- Locks a flat cable plug to the two studs of its socket by a 4 mm push along x.
- Datum: x from the plug's blind end, y back from the mouth, z from mid-plane.
- Socket studs, one on each side, bear at x = 60.2, y = 7, facing the mouth. Before locking, keep short of x = 59.2.
- The arms may use |z| = 9.1 to 11.7, and x = 46.5 to 63.5 over the whole stroke, as far as y = 15.
- The back wall's inner face is at y = 44. A 3 mm clinched stud at x = 49 (unlocked) goes out through it to a thumb nut, which takes the load.
- Pull on the locked plug: 100 N off the socket, which can lever up to 260 N onto the two studs together.
- Moved by one finger, at most 20 N. Cleanroom air, no lubricant. Quantity 2,000 yearly.

Two hooks on opposite sides must move together, so they are the ends of one U, cut by laser from 1.5 mm sheet and bent twice. Stainless 304 needs no plating, which sliding would wear off.

The arms are 7 mm wide and lie at |z| = 9.8 to 11.3. Each ends in a hook 5 mm long and 3.5 mm deep. A lead-in 1.5 mm long and 0.6 mm high draws the plug home; once locked, the stud stands on the flat behind it. At 130 N and a 2.2 mm lever the hook sees 130 x 2.2 / (1.5 x 3.5² / 6) = 93 MPa.

The pull lies about 7 mm to one side of the threaded stud and would tip the slider. The web is therefore 32 mm wide and bears on the back wall 16 mm beyond the stud. The wall's push there adds up to 130 x 7.2 / 16 = 58 N to each arm's 130 N, so bending across the stud hole reaches 188 x 10.55 / (29 x 1.5² / 6) = 182 MPa, a little under the yield of 304.

CAD program (build123d, mm):

```python
"""Slider."""

from math import radians, tan
from build123d import *

SHEET, FOLD_R = 1.5, 1
MOUTH, HOOD_W, HALF = 110, 44, 14
SHROUD_Y = 2.5
SLIDER_W = 32
SLIDER_H = 22.6
SLIDER_FOOT = 8
STUD_X = 49
STUD_D = 3
ARM_X, ARM_W, HOOK_L, HOOK_W = 47, 7, 5, 3.5
RAMP_L, RAMP_H = 1.5, 0.6  # locked, the socket's stud stands on the flat behind this lead-in


def rod(d, z0, z1, d1=None, mode=Mode.ADD):
    """A round step about z, tapering to d1 if that is given."""
    base = Plane.XY.offset(z0)
    add(Solid.make_cone(d / 2, d1 / 2, z1 - z0, base) if d1 else Solid.make_cylinder(d / 2, z1 - z0, base), mode=mode)


def bore(d, z0, z1, d1=None):
    rod(d, z0, z1, d1, Mode.SUBTRACT)


def folded(middle, thickness, radius=FOLD_R):
    """The section of a sheet that is bent along its middle line."""
    end, *corners = map(Vector, middle)
    with BuildSketch() as section:
        with BuildLine():
            for corner, following in zip(corners, corners[1:]):
                before, after = (corner - end).normalized(), (following - corner).normalized()
                setback = (radius + thickness / 2) * tan(radians(before.get_angle(after) / 2))
                end = TangentArc(Line(end, corner - before * setback) @ 1, corner + after * setback, tangent=before) @ 1
            Line(end, corners[-1])
        trace(line_width=thickness)
    return section.sketch


HOOK = [(ARM_X, SHROUD_Y + 1), (ARM_X + ARM_W + HOOK_L, SHROUD_Y + 1), (ARM_X + ARM_W + HOOK_L, SHROUD_Y + HOOK_W + 1 - RAMP_H),
        (ARM_X + ARM_W + HOOK_L - RAMP_L, SHROUD_Y + HOOK_W + 1), (ARM_X + ARM_W, SHROUD_Y + HOOK_W + 1), (ARM_X + ARM_W, HOOD_W / 2),
        (STUD_X + SLIDER_W / 2, HOOD_W - SLIDER_FOOT), (STUD_X + SLIDER_W / 2, HOOD_W), (STUD_X - SLIDER_W / 2, HOOD_W),
        (STUD_X - SLIDER_W / 2, HOOD_W - SLIDER_FOOT), (ARM_X, HOOD_W / 2)]

side, back = (SLIDER_H - SHEET) / 2, HOOD_W - SHEET / 2
with BuildPart() as slider:
    with BuildSketch(Plane.YZ):
        add(folded([(0, -side), (back, -side), (back, side), (0, side)], SHEET, SHEET))
    extrude(amount=MOUTH)
    with BuildSketch():
        Polygon(*HOOK, align=None)
    extrude(amount=HALF, both=True, mode=Mode.INTERSECT)
    with Locations(Pos(STUD_X, HOOD_W) * Rot(X=90)):
        bore(STUD_D, 0, SHEET)

result = slider.part
```
